- Jams a hand-turned M5 × 0.8 height screw so that vibration can't shift it. There are three on each machine, 360 a year in all.
- It bears on a flat washer, 15 mm outside and 1 mm thick, that lies on an aluminium yoke.
- The screw has a knurled head 19 mm across above the nut. At the lowest setting only 16.8 mm remain between washer and head, and the nut must still come loose there.
- Tightened and slackened by gloved fingers, without a tool.
- Cleanroom bench with solvent vapour; wiped with acetone.

Fingers need a knurl large enough to grip and high enough to reach. A plain knurled disc would sit right on the washer, with the yoke in the way of the fingertips. So the nut stands on a neck 13 across and 7 high, which fits within the 15 mm washer and lifts the grip clear. Above it is a disc 19 across and 6 high, with a diamond knurl and 1 mm bevels.

Together they make 13 mm. In the tightest case 16.8 − 13 = 3.8 mm stay free, more than four turns, while a fraction of a turn releases the jam. The thread runs right through.

303 stainless turns and knurls well and needs no coating that acetone or wear could lift. The neck comes first, then knurl and thread from the same bar, and the parted face is cleaned up last.

The part in build123d (millimetres):

```python
"""Lock nut."""

from build123d import *

UP, DOWN = (Align.CENTER, Align.CENTER, Align.MIN), (Align.CENTER, Align.CENTER, Align.MAX)
EDGE = 0.5
ADJUSTER_D = 5
KNURL_D = 19
KNURL_TEETH, KNURL_ANGLE, KNURL_DEEP = 36, 30, 0.3  # diamond knurl, DIN 82 RGE 1.6
LOCK_NUT_H = 13
LOCK_NUT_NECK_D = 13
LOCK_NUT_NECK_H = 7


def holes(places, diameter, depth):
    """Holes that run along -z of each place."""
    with Locations(*places):
        Cylinder(diameter / 2, depth, align=DOWN, mode=Mode.SUBTRACT)


def circle_of(radius, count, z=0, start=0):
    return [Rot(0, 0, start + 360 * k / count) * Pos(radius, 0, z) for k in range(count)]


def knurled_head(z, high):
    """A bevelled disc with two crossing sets of V grooves."""
    with BuildPart() as head:
        Cylinder(KNURL_D / 2, high)
        chamfer(head.edges().filter_by(GeomType.CIRCLE), 2 * EDGE)
        for hand in (-1, 1):
            with Locations(*[place * Rot(hand * KNURL_ANGLE, 0, -45) for place in circle_of(KNURL_D / 2 - KNURL_DEEP, KNURL_TEETH)]):
                Box(2 * KNURL_DEEP, 2 * KNURL_DEEP, high, align=(Align.MIN, Align.MIN, Align.CENTER), mode=Mode.SUBTRACT)
    return Pos(0, 0, z + high / 2) * head.part


with BuildPart() as nut:
    add(knurled_head(LOCK_NUT_NECK_H, LOCK_NUT_H - LOCK_NUT_NECK_H))
    Cylinder(LOCK_NUT_NECK_D / 2, LOCK_NUT_NECK_H, align=UP)
    holes([(0, 0, LOCK_NUT_H)], ADJUSTER_D, LOCK_NUT_H)

result = nut.part
```
